- This axle carries the lower end of a micro servo's output gear and turns the angle sensor.
- Datum: underside of the output gear, z = 0.
- Gear: brass, D-shaped seat Ø2.0 with its flat 0.82 from the axis, 2.6 deep.
- A pinion with a Ø1.4 bore, chamfered 0.12 at its upper end, turns freely on the axle, from z = -3.7 to -0.1. It must not be squeezed.
- Lower bearing: bronze bush, bore Ø1.0, z = -4.9 to -3.7. Its top face may take thrust.
- Sensor rotor: D bore Ø1.0, flat 0.28 from the axis, z = -8.5 to -6.5. Its flat faces the same way as the gear's.
- Load: 26 N sideways at the bush, and hard pushes along the axis when someone presses on the horn.
- Sensor and gear must not go together turned.
- Quantity: 300,000 a year.

The pinion's bore leaves 1.38 mm for the shaft, with 0.02 mm of running play. The bush's middle is 4.1 mm below the fillet, so 26 N bends the shaft to 26 x 4.1 / 0.258 = about 410 MPa. That calls for hardened steel: 420 stainless, turned from bar, then hardened and ground. Cold heading would save only about 0.13 g a piece, or 40 kg of steel a year, and the head would take some four diameters of 1.38 mm wire, which is much to upset in this steel. A 0.2 mm fillet eases the corner under the head. The chamfer in the pinion's bore makes room for it, and leaves the pinion about 0.08 of its 0.1 mm end play.

At z = -3.7 the shaft steps down to 0.98 mm. The shoulder stands on the bronze bush and carries a push on the horn, so the pinion keeps its end play.

The head is 2.02 mm across for a light press into brass. Its flat, and a parallel one at 0.30 mm on the lower end, allow one position only. The lower flat is snug in the rotor, because play there would be read as a wrong angle. A 0.25 mm chamfer leads the end in.

The model, in OpenSCAD:

```openscad
// Output spindle. z = 0 is the underside of the head that is pressed into the output gear. The shoulder stands on the deck bush, so gear 2 takes no thrust.

$fn = 96;
eps = 0.01;

UPPER_SEAM = 14.7;
GAP = 0.15;

SPINDLE_END_PLAY = 0.1;
WHEEL_GAP = 0.35;  // between wheels that overlap: more than the lower one can rise
WHEEL_1_TOP = UPPER_SEAM + GAP + 0.6;
WHEEL_2_TOP = WHEEL_1_TOP + WHEEL_GAP + 0.6;
PINION_2_TOP = WHEEL_2_TOP + 1.9;
OUTPUT_WHEEL_FOOT = PINION_2_TOP + SPINDLE_END_PLAY;  // height of the teeth's lower end in the case
RUNNING_PLAY = 0.02;
SPINDLE_BORE = 1.4;
SEAT_D = 2;
EDGE = 0.1;
DECK_BUSH_BORE = 1;
SPINDLE_D = SPINDLE_BORE - RUNNING_PLAY;
SPINDLE_END_D = DECK_BUSH_BORE - RUNNING_PLAY;
SPINDLE_FOOT = 10.3;
SPINDLE_HEAD_D = SEAT_D + 0.02;  // a lighter press, for leaded brass
SPINDLE_HEAD_L = 2.6;
SPINDLE_FILLET = 0.2;
HEAD_FLAT = 0.83;
END_FLAT = 0.3;
END_FLAT_L = 1.9;  // the point reaches in past the flat and leads it into the rotor
END_CHAMFER = 0.25;

shoulder = UPPER_SEAM - OUTPUT_WHEEL_FOOT;
tip = SPINDLE_FOOT - OUTPUT_WHEEL_FOOT;

module turned() {
    rotate_extrude()
        polygon(concat(
            [
                [0, tip],
                [SPINDLE_END_D / 2 - END_CHAMFER, tip],
                [SPINDLE_END_D / 2, tip + END_CHAMFER],
                [SPINDLE_END_D / 2, shoulder],
                [SPINDLE_D / 2, shoulder]
            ],
            // fillet under the head
            [for (i = [0 : 24]) let (a = 180 - 90 * i / 24)
                [SPINDLE_D / 2 + SPINDLE_FILLET * (1 + cos(a)),
                 SPINDLE_FILLET * (sin(a) - 1)]],
            [
                [SPINDLE_HEAD_D / 2, 0],
                [SPINDLE_HEAD_D / 2, SPINDLE_HEAD_L - EDGE],
                [SPINDLE_HEAD_D / 2 - EDGE, SPINDLE_HEAD_L],
                [0, SPINDLE_HEAD_L]
            ]
        ));
}

// removes everything beyond x = -flat between z0 and z1
module flat_cutter(flat, z0, z1) {
    translate([-flat - SEAT_D, -SEAT_D, z0])
        cube([SEAT_D, 2 * SEAT_D, z1 - z0]);
}

difference() {
    turned();
    flat_cutter(HEAD_FLAT, shoulder, SPINDLE_HEAD_L + eps);
    flat_cutter(END_FLAT, tip - eps, tip + END_FLAT_L);
}
```
